The spindle of a vacuum pump turns at 48,000 rpm on two 6001 bearings. I need the piece between them: it keeps their inner rings apart, carries the motor's magnet, and must slide off the shaft when bearings are changed.

Measured from its lower end, the rings' faces are at 0 and 108 mm, and a nut clamps the row together. The rings are 17.1 mm across. The shaft is 12.004 mm. The magnet is a two-pole ring, 16 mm bore, 23 mm outside, 29 mm long; its upper face belongs at 76 mm. A titanium sleeve, 26 mm outside, is shrunk round the magnet and holds it together at speed. The magnet needs a path for its flux on the inside, and drives with 0.1 N m.

Two fixed holes of 16.8 mm surround the piece, at 18 to 21 mm and at 104 to 107 mm. Between 27 and 102 mm the room is 27 mm wide. The magnet goes on from below. All this runs in vacuum, greased bearings nearby. Make it for 1,000 pumps a year.

The piece is a tube with a collar. I choose 420 stainless: it is magnetic, so it helps carry the flux inside the magnet, and it needs no coating in vacuum.

Roundness matters most at 48,000 rpm. After turning, the bore is honed to 12.012 mm, 0.008 mm over the shaft: close enough to run true, loose enough to slide off. The end faces are ground, since any tilt there would bend the clamped shaft.

The outside is close to 16 mm along its length. That gives a 2 mm wall, bears on the inner rings without reaching the outer ones, and leaves 0.4 mm in the fixed holes.

A collar, 22 mm wide and 4 mm thick, starts at 76 mm and sets the magnet's height. Below it the seat is 15.96 mm, which leaves 0.02 mm per side for adhesive. The bond is lightly loaded: 0.1 N m at 8 mm radius is 12.5 N, over 1,450 mm². That holds only with the sleeve on: at 48,000 rpm the magnet's 52 g pull outward with about 13 kN in all, and the sleeve must take that, not the adhesive.

The model, in CadQuery:

```python
"""Motor quill. Carries the magnet. The shaft nut clamps it between the inner rings, so that both bearings come off while the pump's rotor stays on the shaft."""

import cadquery as cq

BEARING_ID = 12
BEARING_W = 8
LOWER_Z = 70
UPPER_Z = 186
JOURNAL_R = BEARING_ID / 2 + 0.002
QUILL_R = 8
MAGNET_Z = 125
MAGNET_H = 29

QUILL_Z = LOWER_Z + BEARING_W
COLLAR_R = 11
COLLAR_Z = MAGNET_Z + MAGNET_H
QUILL_BORE_R = JOURNAL_R + 0.004

# Corners (radius, height over the pump's underside), with the quill's own foot at z = 0
quill = (
    cq.Workplane("XZ", origin=(0, 0, -QUILL_Z))
    .polyline([
        (QUILL_R - 0.02, QUILL_Z),
        (QUILL_R - 0.02, COLLAR_Z),
        (COLLAR_R, COLLAR_Z),
        (COLLAR_R, COLLAR_Z + 4),
        (QUILL_R, COLLAR_Z + 4),
        (QUILL_R, UPPER_Z),
        (QUILL_BORE_R, UPPER_Z),
        (QUILL_BORE_R, QUILL_Z),
    ])
    .close()
    .revolve(360, (0, 0, 0), (0, 1, 0))
)

result = quill
```
